Rollers guide the two aluminium tubes of a telescopic arm, and this part is the running surface along a tube's corner. The tubes are 1840 and 1850 mm long, with end lids that overlap the corners; each tube needs two, which makes 200 a year. The seat is 18 mm wide, ends at a shoulder on its inner side, and has 16 mm of aluminium under it. Beyond the tube's edge, pairs of 30 mm rollers pinch the part from both faces, over a band from 22 to 36 mm from the shoulder, and 35 mm rollers run on its outer edge. A face roller presses with up to 3 kN. The rollers sit on eccentric studs.

A 3 kN roller on about 13 mm of contact gives 0.418 x √(3000 x 210,000/(13 x 15)) = 750 MPa, far too much for aluminium or soft steel. The part is therefore a C45 bar whose running edge is induction hardened. The other half stays soft and takes the screws.

The bar is 36 mm wide: 18 on the seat, 18 out for the rollers. It is 10 mm thick. The load acts 11 mm beyond the seat, and even if only 30 mm of length carries it, 3000 x 11/(30 x 10²/6) is 66 MPa. That is for a roller that presses toward the tube. One on the inner face levers the bar off its seat and bends it at the screws, 20 mm from the load. With a countersink of 13.4 mm taken out of the 30 mm, 3000 x 20/(16.6 x 10²/6) is 217 MPa, which soft C45 still bears, as it yields at about 340 MPa.

Eighteen countersunk M6 screws at 100 mm pitch, 9 mm from the shoulder, hold it flush. The roller on the inner face acts 29 mm from the shoulder. The bar would tip about the chamfer of its inner edge, 0.5 mm from the shoulder, so a screw that takes it alone is pulled with 3000 x 28.5/8.5 = 10.1 kN. The screws must therefore be of class 10.9 and be tightened to about 11 kN. The shoulder sets it straight, so it needs no dowels. At 1838 mm it clears the lids of the shorter tube by 1 mm at each end, and one length serves both tubes. All four long faces are ground after hardening. The four long edges between them have chamfers of 0.5 mm, measured after grinding. Left sharp, the one at the shoulder's foot would ride on the small radius that the cutter leaves there, and the outer ones could cut a hand. The chamfer clears a radius of up to 0.5 mm. It leaves 13.5 mm of the face rollers' band flat, so they keep their 13 mm of contact.

The part in FreeCAD (millimetres):

```python
"""Mast track."""

import FreeCAD as App
import Part
from FreeCAD import Vector

BOSS = 18
TRACK_W = 36
TRACK_T = 10
TRACK_L = 1838
TRACK_PITCH = 100
CLEAR = {3: 3.4, 4: 4.5, 5: 5.5, 6: 6.6, 8: 9, 10: 11, 12: 13.5, 16: 17.5, 20: 22}
EDGE_BREAK = 0.5


def row(pitch, count, middle=0):
    return [middle + pitch * (k - (count - 1) / 2) for k in range(count)]


def hole(body, spots, d, depth, sink):
    """Holes into the +X face: drilled; countersunk to the diameter sink."""
    out = Vector(1, 0, 0)
    sink_depth = (sink - d) / 2
    tools = []
    for spot in spots:
        tools.append(Part.makeCylinder(d / 2, depth, spot - out * depth, out))
        tools.append(Part.makeCone(d / 2, sink / 2, sink_depth, spot - out * sink_depth, out))
    return body.cut(tools)


def countersink(body, spots, m, wall):
    return hole(body, spots, CLEAR[m], wall, sink=2.24 * m)


TRACK_HOLES = [Vector(TRACK_T, BOSS / 2, z) for z in row(TRACK_PITCH, 18)]

track = Part.makeBox(TRACK_T, TRACK_W, TRACK_L, Vector(0, 0, -TRACK_L / 2))
track = track.makeChamfer(EDGE_BREAK, track.Edges)  # the long edges too: one clears the radius at the shoulder's foot
track = countersink(track, TRACK_HOLES, 6, TRACK_T)

result = track
Part.show(result)
```
